Cover for a racing quadcopter's electronics. Datum: craft's middle, on the arms' upper face; x right, y forward, z up.

- Threaded M3 ears meet the cover's inside at z = 13: x = ±27.5 at y = 41.5, ±29.2 at y = −55.
- Propellers, 127 mm across, turn at (±90.9, ±90.9), z = 16 to 24. Never touch them.
- Contents stay below z = 34, except an 8 mm hexagon antenna plug rising at y = 17. Behind y = −30 the highest is a thin lead, which drops from z = 28 there to 25 at y = −55 and turns down by y = −62.
- The camera pivots at y = 96, z = 20, from level to 45° up. Its 14 mm lens reaches 17.5 mm ahead of the pivot and needs a free view.
- Hand access: set-up socket on the left at y = 0, z = 17; channel button on the right at y = −10.5, z = 23.
- The battery socket, 8.2 × 15.6 mm, stands at (−10, −78) up to z = 23.6; its plug comes from above.

It gets crashed, and must be light. 3,000 a year.

A light shell that survives crashes points to thin polycarbonate. I vacuum-form it from sheet, with a 0.9 mm wall. At 3,000 a year one raised tool is cheap, and an injection mould would be hard to fill at this thickness over 186 mm.

The walls lean in 3° and nothing undercuts, so the shell lifts off its tool. The skirt ends 5 mm above the arms. The plan narrows beside the front propellers and clears the blades by about 3 mm. The roof rises to 41 mm.

After forming, the openings are cut:
- a slot 17 mm wide, from y = 100 down over the nose to z = 10, so that the 14 mm lens looks out at every tilt;
- 11 mm for the antenna plug, whose hexagon is 9.2 mm over its corners;
- 13 mm on the left for the set-up plug, and 15 mm on the right for a finger, centred at z = 18.8, with the button in its upper half;
- four 3.6 mm screw holes.

The tail is cut on a 30° slant and notched at the top, so that the battery plug passes.

Polycarbonate cracks from a sharp cut when the nose hits. So the lens slot's two lower corners, at x = ±8.5 and z = 10 in the nose, are rounded to 3.2 mm, like the slot's rear corners; the lens stays clear.

The model, in build123d:

```python
"""Canopy."""

import functools
import math
from build123d import *

FOOT_T = 3
LEG_H = 47
PLATE_T = 3
ARM_T = 3
BOARD_T = 1.6
SPACER_H = 3
STANDOFF_H = 6
STRIP_Z = FOOT_T + LEG_H
ARM_Z = STRIP_Z + BOARD_T + ARM_T  # upper face of the arms, which are screwed under the top plate
PLATE_TOP = ARM_Z + PLATE_T
MAIN_Z = PLATE_TOP + SPACER_H
MAIN_TOP = MAIN_Z + BOARD_T
FC_Z = MAIN_TOP + STANDOFF_H
CANOPY = [
    (-78, 28.2, 14, 25.4, 18.4, 9.0, 1.5),
    (-67, 29.0, 17, 24.8, 22.6, 8.4, 1.5),
    (-52, 29.9, 21, 22.5, 28.2, 7.7, 1.5),
    (-30, 31.2, 25, 19.0, 35.4, 6.5, 1.3),
    (-12, 31.4, 26, 17.0, 38.6, 5.8, 1.0),
    (16, 30.1, 26, 16.0, 39.8, 6.4, 0.4),
    (36, 28.4, 26, 17.0, 39.6, 9.0, 0.3),
    (48, 27.2, 26, 19.0, 39.2, 12.0, 0.3),
    (56, 31.8, 26, 22.0, 38.4, 13.6, 0.6),
    (68, 27.6, 28, 22.2, 37.4, 13.8, 1.2),
    (84, 23.4, 27, 19.4, 35.6, 11.4, 1.5),
    (100, 18.6, 26, 14.0, 33.6, 8.6, 1.7),
    (108, 15.2, 20, 11.6, 25.0, 7.0, 0.8),
    (118, 9.6, 9, 7.6, 11.5, 4.0, 0.2)]
HOOD_Y, HOOD_RUN, HOOD_RISE = 65.5, 1.5, 0.8  # the spine steps up here into the camera's hood
CANOPY_T, CANOPY_DRAFT, SKIRT_H, SPINE_RUN, CANOPY_STEP = 0.9, 3, 5, 2.2, 5
TAIL_Y, TAIL_H, TAIL_LEAN = -69.3, 22, 30  # the open tail is cut on a slant through this point, clear of the battery plug
TAIL_NOTCH_Y, TAIL_NOTCH_W, TAIL_NOTCH_RUN = -68.4, 16, (10, 2)
CHIN_Y, CHIN_LEAN, BROW_Y, LENS_SLOT_W, LENS_SLOT_H, LENS_SLOT_R = 116.5, 10, 100, 17, 10, 3.2
FRONT_SCREW, TAIL_SCREW, SIDE_HOLE = (41.5, 13), (-55, 13), 3.6  # y and height of the side screws
ANTENNA_Y, ANTENNA_HOLE = 17, 11
USB_HOLE, USB_H = 13, FC_Z + BOARD_T + 2 - ARM_Z  # in the left wall, for the flight controller's set-up lead
CHANNEL_HOLE, CHANNEL_H = 15, 18.8  # in the right wall, for a finger on the transmitter's channel button
VTX_AT = (12, -10.5)
SIDES = (1, -1)


def tan(degrees):
    return math.tan(math.radians(degrees))


def faired(rows, at):
    """The row at a station, on a smooth curve through the given rows that never overshoots them."""
    rates = [[(v - u) / (b[0] - a[0]) for u, v in zip(a, b)] for a, b in zip(rows, rows[1:])]
    slopes = [rates[0], *([2 * p * q / (p + q) if p * q > 0 else 0 for p, q in zip(a, b)] for a, b in zip(rates, rates[1:])), rates[-1]]
    k = min(max(sum(row[0] <= at for row in rows) - 1, 0), len(rows) - 2)
    step = rows[k + 1][0] - rows[k][0]
    t = (at - rows[k][0]) / step
    return [(1 + 2 * t) * (1 - t) ** 2 * a + t * (1 - t) ** 2 * step * p + t * t * (3 - 2 * t) * b + t * t * (t - 1) * step * q
            for a, b, p, q in zip(rows[k], rows[k + 1], slopes[k], slopes[k + 1])]


def canopy_section(y, wall, floor, hood):
    _, shoulder, shoulder_h, top, top_h, spine, rise = faired(CANOPY, y)
    rise += hood
    rate = [b - a for a, b in zip(faired(CANOPY, y - 0.5), faired(CANOPY, y + 0.5))]
    across, down = wall * math.hypot(1, rate[1]), wall * math.hypot(1, rate[4])
    skirt = shoulder - across + (shoulder_h - floor) * tan(CANOPY_DRAFT)
    foot_h = top_h - down + 0.1 * (top - spine - SPINE_RUN)
    right = [Vector(skirt, y, floor), Vector(shoulder - across, y, shoulder_h - 0.2 * down), Vector(top - 0.4 * across, y, top_h - 0.95 * down),
             Vector(spine + SPINE_RUN - 0.2 * wall, y, foot_h), Vector(spine - 0.2 * wall, y, foot_h + rise)]
    left = [Vector(-p.X, y, p.Z) for p in right]
    edges = [Edge.make_line(left[0], right[0]), Edge.make_three_point_arc(right[4], (0, y, foot_h + rise + 0.05 * spine), left[4])]
    for side, p in zip(SIDES, (right, left)):
        edges += [Edge.make_line(p[0], p[1]), Edge.make_tangent_arc(p[1], (-side * tan(12), 0, 1), p[2]), Edge.make_line(p[2], p[3]), Edge.make_line(p[3], p[4])]
    return Face(Wire(edges))


@functools.cache
def canopy_body(wall, floor):
    """The canopy as a solid, from its floor up: the outside, or with a wall the room in it."""
    first, last = CANOPY[0][0], CANOPY[-1][0]
    count = round((last - first) / CANOPY_STEP)
    with BuildPart() as body:
        for hood, y, keep in ((0, HOOD_Y, Keep.TOP), (HOOD_RISE, HOOD_Y + HOOD_RUN, Keep.BOTTOM)):
            with BuildPart():
                loft([canopy_section(first + (last - first) * k / count, wall, floor, hood) for k in range(count + 1)])
                split(bisect_by=Plane.XZ.offset(-y), keep=keep)
        loft(body.faces().filter_by(Plane.XZ).sort_by(Axis.Y)[1:3])
        split(bisect_by=Plane((0, CHIN_Y - wall, SKIRT_H), z_dir=(0, 1, tan(CHIN_LEAN))), keep=Keep.BOTTOM)
    return body.part


def side_screw_plane(y, high, side):
    """Where a side screw bears on the canopy, with z along the wall's normal."""
    wall = lambda at: (row := faired(CANOPY, at))[1] + (row[2] - high) * tan(CANOPY_DRAFT)
    normal = Vector(side, wall(y - 0.5) - wall(y + 0.5)).normalized() + Vector(0, 0, tan(CANOPY_DRAFT))
    return Plane((side * wall(y), y, high), x_dir=Vector(0, 0, 1).cross(normal), z_dir=normal)


TAIL_PLANE = Plane((0, TAIL_Y, TAIL_H), x_dir=(1, 0, 0), z_dir=(0, -1, -tan(TAIL_LEAN)))
SIDE_PLANES = [side_screw_plane(*screw, side) for screw in (FRONT_SCREW, TAIL_SCREW) for side in SIDES]
TAIL_NOTCH = [(side * (TAIL_NOTCH_W / 2 + far * TAIL_NOTCH_RUN[0]), TAIL_NOTCH_Y - far * TAIL_NOTCH_RUN[1]) for side, far in ((-1, 0), (-1, 2), (1, 2), (1, 0))]


@functools.cache
def make_canopy():
    with BuildPart() as canopy:
        add(canopy_body(0, SKIRT_H))
        add(canopy_body(CANOPY_T, 0), mode=Mode.SUBTRACT)
        split(bisect_by=TAIL_PLANE, keep=Keep.BOTTOM)
        with BuildSketch(Plane.XY.offset(LENS_SLOT_H + 5)):
            with Locations((0, BROW_Y + 15)):
                RectangleRounded(LENS_SLOT_W, 30, LENS_SLOT_R)  # the lens looks out here at every tilt
            with Locations((0, ANTENNA_Y)):
                Circle(ANTENNA_HOLE / 2)
            Polygon(*TAIL_NOTCH, align=None)
        extrude(amount=40, mode=Mode.SUBTRACT)
        with BuildSketch(Plane.XZ.offset(-BROW_Y - 10)):
            with Locations((0, LENS_SLOT_H + 15)):
                RectangleRounded(LENS_SLOT_W, 30, LENS_SLOT_R)  # the lens slot's way down the nose; a sharp lower corner would start a crack
        extrude(amount=-20, mode=Mode.SUBTRACT)
        with Locations(*SIDE_PLANES):
            Cylinder(SIDE_HOLE / 2, 6, mode=Mode.SUBTRACT)
        with BuildSketch(Plane.YZ):
            with Locations((0, USB_H)):
                Circle(USB_HOLE / 2)
        extrude(amount=-40, mode=Mode.SUBTRACT)
        with BuildSketch(Plane.YZ):
            with Locations((VTX_AT[1], CHANNEL_H)):
                Circle(CHANNEL_HOLE / 2)
        extrude(amount=40, mode=Mode.SUBTRACT)
    return canopy.part


result = make_canopy()
```
